On a desktop arm's turntable, between lips 38.4 mm apart and on two M3 screws 14 mm to each side of the middle, this piece carries two servos that face each other on the shoulder axis, 29 mm above the turntable; 300 a year, indoors. Their 22.8 × 12.2 mm cases stand upright, centred 5.3 mm below the axis, with 2 mm ear holes 27.8 mm apart, the ears' inner faces 25 mm from the middle plane, and a clamp on each with two M2.5 screws 22 mm apart and two 1.8 mm pegs, which pass through the ear holes and reach 1.8 mm beyond. The main arm's foot, 8.4 mm in radius, needs a 4 mm steel pin on the axis, held within its 9.6 mm slot centred 2 mm right of the middle; a levelling rod pivots on an M3 screw 33.5 mm behind and 21.8 mm above the axis, its outer face 20.7 mm to the right, pulling or pushing with 13 N, and each servo stalls at 0.176 N m. The shoulder axis lies midway between the lips, 1.5 mm ahead of the turntable's own axis. Two screws, 13 mm ahead of that axis and behind it, hold the turntable to its servo's horn, and a third, on that axis, holds the horn on the servo; their heads, up to 4 mm across, stand up to 1.4 mm above the turntable.

Two facing servos suggest a U with a rib in the middle. It is one PLA print, floor down, with support in the servo windows, so all the shoulder's fixed points sit in one piece.

The cheeks are 4 mm thick with inner faces 42 mm apart. Each has a 23.3 × 12.7 mm window, pockets for the clamp nuts on the inside, and two blind 2 mm holes in line with the ear holes to locate the clamp.

The rib is 9 mm wide, which leaves 0.3 mm each side in the arm's slot. It spreads to 30 mm at the floor. Its hole is reamed to 3.98 mm, so the 4 mm pin presses in and stays.

The right cheek runs up and back into a post for the levelling rod. The post lies in the cheek's own plane, 0.3 mm outside the rod. The floor is hollowed 2 mm over the turntable's horn screws, so their heads don't lift it.

The model, in CadQuery:

```python
"""Shoulder bracket: x is forward, y left, z up from the turntable's top; the shoulder axis lies over the origin."""

import math
import cadquery as cq

POST, POST_ANGLE = 40, 147  # from the shoulder axis to the post's pivot, and its angle from forward
SHOULDER_X, SHOULDER_Z = 1.5, 61  # shoulder axis, ahead of the turntable's axis and above the desk
ARM_Y = -2  # middle plane of rib, main arm, forearm and claw
TIGHT = 0.05  # where a nut is pressed into a print
SEAT_HOLE = 3  # in the link that carries the screw, 0.1 over its rolled thread
M3_CLEAR = 3.4
M25_CLEAR = 2.9
EDGE = 0.6
LEAD_IN = 0.3
SERVO_L, SERVO_W = 22.8, 12.2
SERVO_MID = -5.3  # middle of the case, from the output
EAR_PITCH = 27.8
EAR_HOLE = 2
WINDOW_L, WINDOW_W = SERVO_L + 0.5, SERVO_W + 0.5  # standard cut-out for the 9 g servo
DOUBLE_HORN_SCREWS = (13,)
DISC_Z, DISC_T = 28, 4
DISC_TOP = DISC_Z + DISC_T
FLOOR_SCREW_Y = 14
M25_NUT_AF = 5
BRACKET_L, BRACKET_H, BRACKET_R, FLOOR_T = 38, 41.4, 7, 4
CHEEK_IN, CHEEK_OUT, CHEEK_CORNER, CHEEK_FILLET = 21, 25, 9.5, 1.5
AXIS_H = SHOULDER_Z - DISC_TOP
RIB_W, RIB_FOOT, RIB_R, RIB_BLEND = 9, 15, 6, 2.5
POST_R = 5
POST_NECK, POST_NECK_R = 7, 4  # front edge of the post, below its pivot
POST_HEEL, POST_HEEL_R = 11, 8  # rear edge
POST_ROOT, POST_SADDLE, POST_SADDLE_R = 11, 35, 3  # heights at which it leaves the cheek
SCREW_RELIEF_D, SCREW_RELIEF_H = 5, 2
CLAMP_SCREW_X, CLAMP_NUT_SINK = 11, 1.6
PEG_HOLE_DEPTH = 2.4
PIN_SEAT = 3.98


def polar(radius, angle):
    return radius * math.cos(math.radians(angle)), radius * math.sin(math.radians(angle))


def mouths(part, *diameters):
    """The edges of a part's round holes of these sizes, for their lead-in."""
    return part.edges("%CIRCLE").filter(lambda e: e.IsClosed() and round(2 * e.radius(), 2) in diameters)


def straight_rims(part, y, *lengths):
    """The straight edges of these lengths at y, for their lead-in."""
    return part.edges("%LINE").filter(
        lambda e: abs(e.Center().y - y) < 0.01 and any(math.isclose(e.Length(), length, abs_tol=1e-4) for length in lengths)
    ).vals()


POST_AT = polar(POST, POST_ANGLE)
PEG_HOLES = [(AXIS_H + SERVO_MID + side * EAR_PITCH / 2, 0) for side in (-1, 1)]  # (z, x)
DISC_PILOTS = [(way * r, 0) for way in (-1, 1) for r in DOUBLE_HORN_SCREWS]

half, servo_z = BRACKET_L / 2, AXIS_H + SERVO_MID
post_x, post_z = POST_AT[0], AXIS_H + POST_AT[1]
clamp_screws = [(servo_z, side * CLAMP_SCREW_X) for side in (-1, 1)]  # (z, x)
on_floor = (True, True, False)

corners = (
    cq.Workplane("XY")
    .box(BRACKET_L + 1, 2 * CHEEK_OUT + 2, BRACKET_H, centered=on_floor)
    .edges("|Y and >Z")
    .chamfer(CHEEK_CORNER)
)
bracket = (
    cq.Workplane("XY")
    .box(BRACKET_L, 2 * CHEEK_OUT, BRACKET_H, centered=on_floor)
    .edges("|Z")
    .fillet(BRACKET_R)
    .intersect(corners)
)
bracket = bracket.edges().filter(lambda e: e.Center().z > AXIS_H and abs(e.Center().y) > CHEEK_IN / 2).chamfer(EDGE)

# the floor's front and rear edges
floor_edges = (
    cq.Workplane("XZ")
    .pushPoints([(-half, FLOOR_T), (half, FLOOR_T)])
    .polygon(4, 4 * EDGE)
    .extrude(CHEEK_IN - CHEEK_FILLET, both=True)
)
channel = (
    cq.Workplane("XY", origin=(0, 0, FLOOR_T))
    .box(2 * BRACKET_L, 2 * CHEEK_IN, BRACKET_H, centered=on_floor)
    .edges("|X")
    .fillet(CHEEK_FILLET)
)
bracket = bracket.cut(floor_edges).cut(channel)
bracket = (
    bracket.edges()
    .filter(lambda e: abs(abs(e.Center().y) - CHEEK_IN) < 0.01 and e.Center().z > FLOOR_T + CHEEK_FILLET + 0.01)
    .chamfer(LEAD_IN)
)

# fixed pivot of the rear levelling rod
post = (
    cq.Workplane("XZ", origin=(0, -CHEEK_OUT, 0))
    .moveTo(-half + BRACKET_R, POST_ROOT - BRACKET_R)
    .lineTo(-half + BRACKET_R, POST_SADDLE)
    .lineTo(-half + 2, POST_SADDLE)
    .lineTo(post_x + POST_R, post_z - POST_NECK)
    .lineTo(post_x + POST_R, post_z)
    .threePointArc((post_x, post_z + POST_R), (post_x - POST_R, post_z))
    .lineTo(post_x - POST_R, post_z - POST_HEEL)
    .close()
    .extrude(CHEEK_IN - CHEEK_OUT)
)
for x, z, r in (
    (-half + 2, POST_SADDLE, POST_SADDLE_R),
    (post_x + POST_R, post_z - POST_NECK, POST_NECK_R),
    (post_x - POST_R, post_z - POST_HEEL, POST_HEEL_R),
):
    post = post.edges(cq.selectors.NearestToPointSelector((x, -(CHEEK_IN + CHEEK_OUT) / 2, z))).fillet(r)
post = post.faces("|Y").edges("not >X").chamfer(EDGE)
bracket = bracket.union(post)

# the rib's flanks run from its foot tangent to its round top
rib_h = AXIS_H - FLOOR_T
flank_angle = math.degrees(math.atan2(rib_h, -RIB_FOOT) - math.acos(-RIB_R / math.hypot(RIB_FOOT, rib_h)))
rib_x, rib_z = polar(RIB_R, flank_angle)
rib = (
    cq.Workplane("XZ", origin=(0, ARM_Y, 0))
    .moveTo(-RIB_FOOT, FLOOR_T)
    .lineTo(RIB_FOOT, FLOOR_T)
    .lineTo(rib_x, AXIS_H + rib_z)
    .threePointArc((0, AXIS_H + RIB_R), (-rib_x, AXIS_H + rib_z))
    .close()
    .extrude(RIB_W / 2, both=True)
    .faces("|Y")
    .edges("not <Z")
    .chamfer(EDGE)
)
rib_foot = cq.selectors.BoxSelector(
    (-RIB_FOOT - 1, ARM_Y - RIB_W, FLOOR_T - 0.01), (RIB_FOOT + 1, ARM_Y + RIB_W, FLOOR_T + 0.01)
)
bracket = bracket.union(rib).edges(rib_foot).fillet(RIB_BLEND)

bracket = bracket.cut(cq.Workplane("XZ").center(0, AXIS_H).circle(PIN_SEAT / 2).extrude(CHEEK_IN, both=True))
bracket = bracket.cut(cq.Workplane("XZ").center(post_x, post_z).circle(SEAT_HOLE / 2).extrude(CHEEK_OUT, both=True))

nut_side = (M25_NUT_AF - TIGHT) / math.sqrt(3)
for side in (-1, 1):
    inner = cq.Workplane("ZX", origin=(0, side * CHEEK_IN, 0))
    outer = cq.Workplane("ZX", origin=(0, side * CHEEK_OUT, 0))
    through = side * (CHEEK_OUT - CHEEK_IN)
    bracket = (
        bracket.cut(inner.pushPoints([(servo_z, 0)]).rect(WINDOW_L, WINDOW_W).extrude(through))
        .cut(inner.pushPoints(clamp_screws).circle(M25_CLEAR / 2).extrude(through))
        .cut(inner.pushPoints(clamp_screws).polygon(6, 2 * nut_side).extrude(side * CLAMP_NUT_SINK))
        .cut(outer.pushPoints(PEG_HOLES).circle(EAR_HOLE / 2).extrude(-side * PEG_HOLE_DEPTH))
    )
    bracket = bracket.newObject(
        straight_rims(bracket, side * CHEEK_OUT, WINDOW_L, WINDOW_W) + straight_rims(bracket, side * CHEEK_IN, nut_side)
    ).chamfer(LEAD_IN)

floor_screws = (
    cq.Workplane("XY")
    .pushPoints([(0, -FLOOR_SCREW_Y), (0, FLOOR_SCREW_Y)])
    .circle(M3_CLEAR / 2)
    .extrude(FLOOR_T)
)
# room for the horn's three screws
screw_relief = (
    cq.Workplane("XY", origin=(-SHOULDER_X, 0, 0))
    .pushPoints([(0, 0), *DISC_PILOTS])
    .circle(SCREW_RELIEF_D / 2)
    .extrude(SCREW_RELIEF_H)
)
bracket = bracket.cut(floor_screws).cut(screw_relief)
bracket = mouths(bracket, PIN_SEAT, SEAT_HOLE, M3_CLEAR).chamfer(LEAD_IN)

result = bracket
```
